- Guard over the fan motor inside a window cleaning robot: lets up to 1.8 l/s of exhaust out and keeps leads and dropped screws (heads 4.2 mm and up) away from the impeller.
- Datum: the fan's axis and the top face of the fan's mount.
- Motor: 28 across, its back 21.5 above the face, in a sleeve 32 across that ends at 9.5. Expect the can near 110 °C.
- Exhaust rises from the ring-shaped gap between the sleeve and the mount's outer ring, radii 16 to 32.
- The impeller turns below this gap: 60 across, its back 5.5 below the face. The robot's tapping screws are 2.2 x 6.5 and 2.9 x 13.
- Mount: 68.6 across, with four screw ears at radius 39, at 80, 140, 260 and 320 degrees. The screws are 2.9 mm and go on into posts below.
- The motor's lead, 2.8 thick, leaves at 90 degrees, 14.5 up.
- Over the motor, parts of the cover begin 24.4 above the face. At the sides they come lower: the vent grilles at 0 and 180 degrees from 8.5 up, 23.5 from the axis; the deck from about 5 up over the flange's edge; a switch well near 160 degrees from 0.5 up, 36 from the axis.
- 50,000 a year.

Between the motor's back and the cover there are only 2.9 mm. A 1.5 mm roof leaves 0.7 on both sides, so the hood is a close cup over the motor with a flat flange over the exhaust gap.

Twenty radial slots, 2 mm wide in the flange, cut through flange, wall and roof in one line. Slots 3.2 wide would stop a 4.2 mm screw head, but not a shank: a 2.9 x 13 screw that drops into the flange point first would reach 6 mm past the impeller's back, and a 2.2 x 6.5 one would stop only 0.5 short of it. At 2 mm neither shank gets through the flange. Draft widens the slots to 2.5 at the roof, but a thin screw that enters up there hangs by its head, clear of the impeller.

Only the slot at 90 degrees is 3.2 wide, for the lead. The mount's designer is asked for a rib right under it, from the sleeve to the outer ring: 1.4 thick, 4 deep and flush with the mount's top face. It leaves 0.9 on each side, too little for a shank, and clears the impeller by 1.5. Without this rib a 2.9 x 13 screw can still reach the impeller there.

In the flange alone the slots open about 300 mm², so the air leaves at about 6 m/s, and part of it rises past the motor and cools it. The slot at 90 degrees runs out through the flange's edge, so the hood drops over the motor with its lead already fitted.

Four ears match the mount's, and the same screws clamp both down.

The material is polycarbonate, because ABS would soften beside a 110 °C can. It is injection moulded. Since every slot is open along the pull, blades in the mould form them all without a slide, and the cup narrows upward for draft.

The model, in CadQuery:

```python
"""Exhaust hood. Slotted exhaust hood over the fan motor; z is counted from the window's glass, so the top face of the fan's mount lies at z = 58.5"""

import math
import cadquery as cq

DRAFT = 1
BOSS_D = 6.2
CLEAR_D = 3.4
MOUNT_R = 32.5
MOUNT_T = 1.8
MOUNT_TOP_Z = 58.5
FAN_POSTS = [(39 * math.cos(math.radians(a)), 39 * math.sin(math.radians(a))) for a in (80, 140, 260, 320)]
HOOD_T, HOOD_FOOT_R, HOOD_TOP_R, HOOD_TOP_Z = 1.5, 21.4, 19, 82.2
HOOD_SLOTS, HOOD_SLOT_W, HOOD_SLOT_R0, HOOD_SLOT_R1 = 20, 2, 15, 29  # narrower in the flange than the shank of a 2.2 screw
LEAD_SLOT_W = 3.2  # stops no shanks by itself: the mount needs a rib right under it


def tan(degrees):
    return math.tan(math.radians(degrees))


def turned(*points):
    """A solid of revolution about z through (radius, height) points."""
    return cq.Workplane("XZ").polyline(points).close().revolve(360, (0, 0, 0), (0, 1, 0))


def slot(r0, r1, width, direction, angle=0.6):
    """A drafted cutter between two radii, width across at the flange's underside."""
    root_z = HOOD_TOP_Z + 1
    depth = root_z - MOUNT_TOP_Z
    return (
        cq.Workplane("XY")
        .center((r0 + r1) / 2, 0)
        .rect(r1 - r0, width + 2 * depth * tan(angle))
        .extrude(depth + 1, taper=angle)  # runs out below the flange
        .rotate((0, 0, 0), (1, 0, 0), 180)
        .translate((0, 0, root_z))
        .rotate((0, 0, 0), (0, 0, 1), direction)
    )


def fan_ears(z, thick):
    plane = cq.Workplane("XY", origin=(0, 0, z))
    width = BOSS_D + 1.4
    ears = cq.Workplane("XY")
    for x, y in FAN_POSTS:
        ear = (
            plane.pushPoints([(x * 0.9, y * 0.9)])
            .slot2D(0.2 * math.hypot(x, y) + width, width, math.degrees(math.atan2(y, x)))
            .extrude(thick)
        )
        ears = ears.add(ear)
    holes = plane.pushPoints(FAN_POSTS).circle(CLEAR_D / 2).extrude(thick)
    return ears.combine().cut(holes)


def hood_body(inset):
    top = MOUNT_TOP_Z + HOOD_T - inset
    return turned(
        (0, MOUNT_TOP_Z - inset),
        (HOOD_FOOT_R - inset + (top - MOUNT_TOP_Z + inset) * 0.1, MOUNT_TOP_Z - inset),
        (HOOD_TOP_R - inset, HOOD_TOP_Z - inset),
        (0, HOOD_TOP_Z - inset),
    )


flange_r = MOUNT_R + MOUNT_T - 0.05
flange = turned(
    (0, MOUNT_TOP_Z),
    (flange_r + HOOD_T * tan(DRAFT), MOUNT_TOP_Z),
    (flange_r, MOUNT_TOP_Z + HOOD_T),
    (0, MOUNT_TOP_Z + HOOD_T),
)

hood = flange.union(fan_ears(MOUNT_TOP_Z, HOOD_T)).union(hood_body(0)).cut(hood_body(HOOD_T))
for i in range(HOOD_SLOTS):
    hood = hood.cut(slot(HOOD_SLOT_R0, HOOD_SLOT_R1, HOOD_SLOT_W, i * 360 / HOOD_SLOTS))
hood = hood.cut(slot(HOOD_SLOT_R0, MOUNT_R + 5, LEAD_SLOT_W, 90))  # one slot is wider and runs out, for the motor's lead

result = hood
```
